- Keeps fingers and loose cables out of a rack and pinion from below. The drive runs along the back of a milling machine at up to 50 m/min.
- Datum: the pinion's axis, and the front face of the plate that carries the drive.
- Pinion: 57 mm over its teeth, between 8 and 34 mm ahead of the plate.
- Rack: passes overhead, tooth tips 24.8 mm above the axis. The bar that carries it begins 35 mm ahead of the plate, and comes down to 20.9 mm above the axis.
- Plate: 180 mm wide and 15.9 thick, reaching 58 mm below the axis. Each side edge has two M4 threads in mid-thickness, 8.3 mm above and 24.7 mm below the axis.
- A fixed sheet stands 44 mm ahead of the plate, and the guard must pass it.
- Cable chain: two M5 screws from below hold its end bracket against the plate's lower edge. The bracket reaches 40 mm ahead of the plate.
- It comes off for greasing, without disturbing the mesh.
- One per machine, 150 a year.

This is a trough under the pinion, laser-cut and bent from 1.9 mm DC01 and powder coated.

The floor lies 46.7 mm below the axis and leaves 16 mm under the teeth. The sides rise to 18.3 mm above the axis, which is 6.5 mm short of the rack's tips and 2.6 mm short of the bar that carries it. Forward it reaches 42 mm, so about 2 mm remain to the fixed sheet.

The carrying plate extends lower than the floor, so the trough stops 0.5 mm in front of it. Only two ears go on, one along each side edge of the plate. They take the four M4 screws from the sides, where a key can reach, and no screw of the drive has to be loosened. The ears start 7.6 mm above the floor's underside, clear of the bends.

The four screws alone don't free the guard. Its floor must drop 13.4 mm to pass under the plate and out to the back, and the cable chain's bracket stops it after 11.5 mm. So for greasing, the bracket's two M5 screws come out first and the chain's end is let down. The mesh stays as it is.

The model, in CadQuery:

```python
"""Pinion guard. The origin is in the middle of the plate's width, on its front face and 120.3 above the pinion's axis; -Y points ahead."""

import cadquery as cq

SHEET = 1.9
PLATE_16 = 15.88
CLEAR = {3: 3.4, 4: 4.5, 5: 5.5, 6: 6.6, 8: 9, 10: 11, 12: 13.5, 14: 16}  # ISO 273 clearance holes
DRIVE_PLATE_HALF = 90
PINION_GUARD_L, PINION_GUARD_Z, PINION_GUARD_HOLES = 42, (-167, -102), [(PLATE_16 / 2, z) for z in (-112, -145)]


def block(width, y, z):
    """A box from its width about the middle and its other two spans."""
    return cq.Workplane(origin=(0, y[0], z[0])).box(width, y[1] - y[0], z[1] - z[0], centered=(True, False, False))


def make_pinion_guard():
    half, (low, top) = DRIVE_PLATE_HALF + SHEET, PINION_GUARD_Z
    outside = block(2 * half, (-PINION_GUARD_L, -0.5), (low, top)).edges("|Y and <Z").fillet(2 * SHEET)
    ears = block(2 * half, (-0.5, PLATE_16), (low + 4 * SHEET, top))
    inside = (
        block(2 * DRIVE_PLATE_HALF, (-PINION_GUARD_L, PLATE_16), (low + SHEET, top))
        .edges("|Y and <Z")
        .fillet(SHEET)
    )
    holes = cq.Workplane("YZ").pushPoints(PINION_GUARD_HOLES).circle(CLEAR[4] / 2).extrude(half, both=True)
    return outside.union(ears).cut(inside).cut(holes)


result = make_pinion_guard()
```
